Five geared motors in a small humanoid's trunk are clamped between two frame halves. Design the front one; 3,000 a year.

Datum: hip roll axis height, robot's middle, parting plane (z = 0, forward positive).

- Each motor's case is 22 mm wide and 32.5 mm deep, and reaches 11 mm and 29 mm from its output axis. The case's face is 4.5 mm behind the output flange.
- Each motor has a plug socket in both of the sides that lie 22 mm apart: 10.8 mm wide, its middle 1 mm from the output axis toward the long end, 27.4 to 31.6 mm behind the flange.
- Flanges: hips at height 32, 32 mm to each side, facing down, long ends inward; shoulders at height 126, 51 mm out, facing outward, long ends down; neck at height 149, facing up, long end forward.
- A 23 mm bearing, 4 mm wide, begins 0.5 mm beyond each flange.
- A circuit board lies at z = 18, with holes at heights 52 and 104, 23 mm to each side.
- Chest bosses end at z = 24 (heights 88 and 143.5, 41 and 27 mm out), pelvis bosses at z = 34 (height 31.6, 10 mm out).
- The rear half's four screws come through at heights 41 and 143.5, 48 and 17.5 mm out.
- Each motor stalls at 2.1 N m; a standing leg bends its hip bearing with 1 N m.

Five motors pull on this half in different directions, so it has to be stiff: 30% glass-filled nylon, moulded.

It is a flat web of 1.8 mm in the parting plane, with a 1.5 mm blister over the front part of each motor and bearing. A hollow spine joins hips and shoulders. The pockets' sides open toward the parting with 0.5° of draft, up to 0.07 mm clear of the case and 0.23 mm at the neck, and there is play along the output axis. Their floors are 0.02 mm tight in each half, so closing the two halves grips the cases front and back, without a screw in any motor. The bearing seats are 0.08 mm under the bearing's diameter for the same reason.

Four bosses take the screws that come through the rear half, and four more carry the board. Six tubes bring screws forward to the chest and the pelvis cover, driven from the parting side, so no screw head shows in front.

Windows over the motors' sockets keep the plugs free, and two 16 mm holes in the web let leads pass from front to back.

The model, in CadQuery:

```python
"""Front frame: the front half of the inner frame, which clamps five motors and their bearings. X is up, Y across, Z forward."""

import math
import cadquery as cq

HIP_X = 32
SHOULDER_Z = 126
HIP_HORN_Z, SHOULDER_HORN_X, NECK_HORN_Z = 32, 51, 149
DRAFT = 0.7
PLAY = 0.05
BOSS_D = 5
CLEAR_D = 2.4
WELL_D = 7.4
WELL_BORE = 4.7
WELL_FLOOR = 1.5
HARD_PILOT_D = 1.9  # in polycarbonate and glass-filled nylon
NIP = 0.02
POCKET_DRAFT = 0.5
POCKET_LEAD_IN = 0.5
FAR = 70  # beyond every shell
SERVO_NOSE, SERVO_TAIL, SERVO_W = 11, 29, 22
SERVO_BACK = -17
SERVO_TOP = 15.5
HORN_FACE = 20
HUB_BEARING = (17, 23, 4)
HORN_D = 17
SERVO_BOARD_Z = -7.4
SOCKET_X = 1
SOCKET_W = 10.8
SOCKET_LOW = -11.6
FLATS_GRIP = 0.08
HUB_GAP = 0.5
TRUNK_FLOOR = 25.5
FRAME_WALL, FRAME_WEB, SPINE, FRAME_WAYS, FRAME_WAY_D = 1.5, 1.8, 14, [(79.5, -33), (79.5, 33)], 16
FRAME_TOP = SERVO_W / 2 - NIP + FRAME_WALL
FRAME_PLAN = [(TRUNK_FLOOR + 2.4, 17), (35, 17), (35, 52, 3), (60, 51), (72, 50), (120, 52), (138, 52, 2), (149, 38, 3), (149, 10)]
FRAME_SCREWS = [(x, s * y) for x, y in ((41, 48), (143.5, 17.5)) for s in (1, -1)]
CHEST_SCREWS, CHEST_MEET = [(x, s * y) for x, y in ((88, 41), (143.5, 27)) for s in (1, -1)], 24
PELVIS_SCREWS, PELVIS_MEET = [(31.6, -10), (31.6, 10)], 34
BOARD_Z = 18
POWER_BOARD_X, POWER_BOARD_HOLES = 78, [(x, y) for x in (-26, 26) for y in (-23, 23)]


def pegs(spots, d, z0, z1, draft=0.0):
    """Rounds along Z, d across at z0, that narrow toward z1 by the draft; a negative draft widens them."""
    height = abs(z1 - z0)
    end = d / 2 - height * math.tan(math.radians(draft))
    foot, way = cq.Vector(0, 0, z0), cq.Vector(0, 0, 1 if z1 > z0 else -1)
    if draft:
        peg = cq.Solid.makeCone(d / 2, end, height, foot, way)
    else:
        peg = cq.Solid.makeCylinder(d / 2, height, foot, way)
    return cq.Workplane("XY").pushPoints(spots).eachpoint(lambda loc: peg.moved(loc))


def oblong(x0, x1, y0, y1, z, grow=0.0, radius=0.0):
    """A closed rectangle at height z, let out by grow."""
    x0, x1, y0, y1 = x0 - grow, x1 + grow, y0 - grow, y1 + grow
    wire = cq.Wire.makePolygon([(x0, y0, z), (x1, y0, z), (x1, y1, z), (x0, y1, z)], close=True)
    return wire.fillet2D(radius, wire.Vertices()) if radius else wire


def tub(x0, x1, y0, y1, top, radius=0.0):
    """A drafted block from the parting to top."""
    lean = top * math.tan(math.radians(DRAFT))
    upper = oblong(x0, x1, y0, y1, top, -lean, radius - lean if radius else 0)
    return cq.Solid.makeLoft([oblong(x0, x1, y0, y1, 0, 0, radius), upper], True)


def rib(x0, x1, y0, y1, tip, root):
    """A rib or pocket that widens from tip to root."""
    lean = abs(root - tip) * math.tan(math.radians(0.5))
    return cq.Solid.makeLoft([oblong(x0, x1, y0, y1, tip), oblong(x0, x1, y0, y1, root, lean)], True)


def span(place, low, high):
    """The ranges in X, Y and Z of a box given by two opposite corners in the frame of a motor."""
    return [sorted(pair) for pair in zip(place.toWorldCoords(low).toTuple(), place.toWorldCoords(high).toTuple())]


def servo_plan(place):
    """The outline and height of the floor of a smart motor's pocket.
    The motor is nipped by the pocket's floor, and has play along its axis."""
    ends = PLAY + NIP
    (x0, x1), (y0, y1), (_, top) = span(
        place,
        (-SERVO_NOSE, -SERVO_W / 2, SERVO_BACK - ends),
        (SERVO_TAIL, SERVO_W / 2, SERVO_TOP + ends),
    )
    return (x0 + NIP, x1 - NIP, y0 + NIP, y1 - NIP), top - NIP


def servo_blister(place):
    """The block around the room of a smart motor."""
    (x0, x1, y0, y1), floor = servo_plan(place)
    grow = (floor + 2) * math.tan(math.radians(POCKET_DRAFT)) + FRAME_WALL
    return tub(x0 - grow, x1 + grow, y0 - grow, y1 + grow, floor + FRAME_WALL, 1.5)


def servo_pocket(place):
    """The room of a smart motor, with a lead-in at its mouth."""
    plan, floor = servo_plan(place)
    throat = POCKET_LEAD_IN
    wide = (floor - throat) * math.tan(math.radians(POCKET_DRAFT))
    rings = [(floor, 0), (throat, wide), (-0.1, wide + POCKET_LEAD_IN)]
    return cq.Solid.makeLoft([oblong(*plan, z, grow) for z, grow in rings], True)


HIP_YAW_SERVOS = [cq.Plane((HIP_HORN_Z + HORN_FACE, s * HIP_X, 0), (0, -s, 0), (-1, 0, 0)) for s in (-1, 1)]
SHOULDER_SERVOS = [cq.Plane((SHOULDER_Z, s * (SHOULDER_HORN_X - HORN_FACE), 0), (-1, 0, 0), (0, s, 0)) for s in (-1, 1)]
NECK_SERVO = cq.Plane((NECK_HORN_Z - HORN_FACE, 0, 0), (0, 0, 1), (1, 0, 0))
TRUNK_SERVOS = [*HIP_YAW_SERVOS, *SHOULDER_SERVOS, NECK_SERVO]
HUB_FOOT = HORN_FACE + HUB_GAP
HUB_END = HUB_FOOT + HUB_BEARING[2] + 1.2
HUB_HOUSING_D = HUB_BEARING[1] + 2 * FRAME_WALL

BOARD_POSTS = [(POWER_BOARD_X + a, b) for a, b in POWER_BOARD_HOLES]
FRAME_WELLS = [(CHEST_SCREWS, CHEST_MEET), (PELVIS_SCREWS, PELVIS_MEET)]

# web
plan = [c[:2] for c in FRAME_PLAN]
half = cq.Workplane("XY").polyline(plan + [(x, -y) for x, y in plan[::-1]]).close().extrude(FRAME_WEB)
for x, y, radius in [c for c in FRAME_PLAN if len(c) > 2]:
    for s in (1, -1):
        half = half.edges(cq.selectors.NearestToPointSelector((x, s * y, FRAME_WEB / 2))).fillet(radius)

# a blister over each of the five motors and their bearings, and a spine from the hips to between the shoulders
front = cq.Workplane("XY").box(200, 2 * FAR, FAR, centered=(False, True, False))
for place in TRUNK_SERVOS:
    housing = (
        cq.Workplane(place)
        .workplane(offset=SERVO_TOP + 0.3)
        .circle(HUB_HOUSING_D / 2)
        .extrude(HUB_END - SERVO_TOP - 0.3)
        .intersect(front)
    )
    half = half.union(servo_blister(place)).union(housing)
half = half.union(tub(HIP_HORN_Z + 36, SHOULDER_Z + SERVO_NOSE, -SPINE, SPINE, FRAME_TOP))

# board posts, wells and screw bosses
half = half.union(pegs(BOARD_POSTS, BOSS_D, BOARD_Z, 12, -DRAFT))
for spots, meet in FRAME_WELLS:
    half = half.union(pegs(spots, WELL_D, meet, 1, -DRAFT))
half = half.union(pegs(FRAME_SCREWS, BOSS_D, 9, 1, -DRAFT))

# screw holes
half = half.cut(pegs(FRAME_SCREWS, HARD_PILOT_D, 0, 9, DRAFT))
for spots, meet in FRAME_WELLS:
    half = half.cut(pegs(spots, WELL_BORE, meet - WELL_FLOOR, -1, -DRAFT))
    half = half.cut(pegs(spots, CLEAR_D, meet - 2, meet))
half = half.cut(pegs(BOARD_POSTS, HARD_PILOT_D, BOARD_Z, 12.2))

# rooms of the motors, their horns and bearings
bore, lip = (HUB_BEARING[1] - FLATS_GRIP) / 2, HUB_BEARING[1] / 2 - 0.9  # the halves nip the bearing
profile = [(0, SERVO_TOP - 1), (HORN_D / 2 + 0.7, SERVO_TOP - 1), (HORN_D / 2 + 0.7, SERVO_TOP + 1.8), (lip, SERVO_TOP + 2), (lip, HUB_FOOT - PLAY), (bore, HUB_FOOT - PLAY)]
profile += [(bore, HUB_END - 1.15), (lip, HUB_END - 1.15), (lip, HUB_END + 1), (0, HUB_END + 1)]
seat = cq.Workplane("XZ").polyline(profile).close().revolve(360, (0, 0, 0), (0, 1, 0)).val()
for place in TRUNK_SERVOS:
    half = half.cut(servo_pocket(place)).cut(cq.Workplane(obj=seat.moved(place.location)))
half = half.cut(rib(HIP_HORN_Z + 39, NECK_HORN_Z - 39, 3.5 - SPINE, SPINE - 3.5, SERVO_W / 2, -1))

# windows over the bus sockets of the motors
for place in TRUNK_SERVOS[:4]:
    xs, ys, _ = span(
        place,
        (SOCKET_X - SOCKET_W / 2, -15, SOCKET_LOW - 0.5),
        (SOCKET_X + SOCKET_W / 2, 15, SERVO_BOARD_Z + 0.5),
    )
    half = half.cut(rib(*xs, *ys, 9, 20))
# that of the neck's motor faces sideways: the frame is open there, right up to the shoulder motors
neck, reach = NECK_HORN_Z - HORN_FACE + SOCKET_LOW - 0.5, SHOULDER_HORN_X - HORN_FACE + SERVO_BACK + 0.3
half = half.cut(rib(neck, neck + 5.5, -reach, reach, SOCKET_X + SOCKET_W / 2 + 1, -1))

half = half.cut(pegs(FRAME_WAYS, FRAME_WAY_D, -3, 3))

result = half
```
